Behind the feed opening of a hand-cranked pasta cutter, 40,000 of these a year close the back and lead the dough sheet forward to the nip. The datum is the nip line, with heights from the underside: an 18 mm roller turns at 8.5 mm rearward and 21 mm up, a 6 mm rod passes at (22.5, 26.5), and the side plates, 145 mm apart, 1.5 mm thick and free to be pierced, are 37 mm high with a rear edge that leans back 40° from (15, 0) along the pasta machine's face. Nothing may stand out past that edge, a stripper reaching back to 14.75 mm must come out straight down, and the surface meets dough, flour and a brush but carries only hand pressure.

Hand pressure over 145 mm needs no more than 0.5 mm DC01, bent in a progressive die, polished and chromed.

The top panel begins 13 mm behind the nip, at a height of 31.2 mm, and rises rearward at 10° for 13.5 mm, so a sheet laid on it runs forward. Its edge stays 1.7 mm clear of the roller. A 100° bend takes the strip straight down for 6 mm, and a 40° bend then lays the last 14 mm parallel to the machine's face, 4.6 mm inside the plates' edge. The strip passes round the rod and ends about 20 mm behind the nip, out of the stripper's way. Both bends have a 2 mm inner radius, four thicknesses.

Two tabs at each end, on the top panel and the upright one, hold it in two directions. They are folded double to 1.54 mm and press into 1.5 mm slots.

The part in CadQuery (millimetres):

```python
"""Rear cover, drawn upside down: the origin is on the top panel's upper face, at its front edge (13 behind the nip, 31.2 up)
and midway between the side plates. x runs rearward along the panel, which rises at 10 degrees in place, y down into the cover
and z along the rollers."""

import cadquery as cq

HALF = 72.5  # to the inner face of a side plate
MOUNT_SLOPE = 40  # the rear edge follows the pasta machine's sloping face
PLATE_T = 1.5
COVER_T = 0.5
REAR = dict(t=COVER_T, half=HALF, flats=[13.5, 6, 14], bends=[(100, 2), (MOUNT_SLOPE, 2)], tabs=[(0, 1, 6), (1, 0.8, 4.5)])
SLOT_W = PLATE_T
HEM_TIGHT = 0.04
HEM_W = SLOT_W + HEM_TIGHT
TAB_L, TAB_LEAD = PLATE_T + HEM_W / 2, 0.4  # the fold stands out as a round, tapered nose


def flat_places(strip):
    """Where each flat of a bent strip starts, on its outer face: x along the flat, y into the bends."""
    places = [cq.Location()]
    for length, (angle, radius) in zip(strip["flats"], strip["bends"]):
        outer = radius + strip["t"]
        bend = cq.Location((length, outer, 0), (0, 0, 1), angle)
        places.append(places[-1] * bend * cq.Location((0, -outer, 0)))
    return places


def point_on(place, x, y):
    """A point of a flat, in the strip's profile."""
    return (place * cq.Location((x, y, 0))).toTuple()[0][:2]


def hemmed_tab(width):
    """A cover's tab, from the plate's inner face along z and back again."""
    nose = (
        cq.Workplane("XZ")
        .polyline([(0, 0), (width, 0), (width, PLATE_T), (width - TAB_LEAD, TAB_L), (TAB_LEAD, TAB_L), (0, PLATE_T)])
        .close()
        .extrude(2 * HEM_W, both=True)
    )
    return (
        cq.Workplane("YZ")
        .center(HEM_W / 2, 0)
        .slot2D(2 * TAB_L, HEM_W, 90)
        .slot2D(2 * (TAB_L - COVER_T), HEM_W - 2 * COVER_T, 90)
        .extrude(width)
        .intersect(nose)
    )


strip = REAR

places = flat_places(strip)
flats = list(zip(places, strip["flats"]))

# along the outer face, then back along the inner one
profile = cq.Workplane("XY").moveTo(0, 0).lineTo(strip["flats"][0], 0)
for place, length in flats[1:]:
    profile = profile.tangentArcPoint(point_on(place, 0, 0), relative=False).lineTo(*point_on(place, length, 0))
place, length = flats[-1]
profile = profile.lineTo(*point_on(place, length, strip["t"])).lineTo(*point_on(place, 0, strip["t"]))
for place, length in reversed(flats[:-1]):
    profile = profile.tangentArcPoint(point_on(place, length, strip["t"]), relative=False).lineTo(*point_on(place, 0, strip["t"]))

part = profile.close().extrude(strip["half"])
for flat, start, width in strip["tabs"]:
    tab = hemmed_tab(width).val().moved(places[flat] * cq.Location((start, 0, HALF)))
    part = part.union(cq.Workplane(obj=tab))

result = part.mirror("XY", union=True)
```
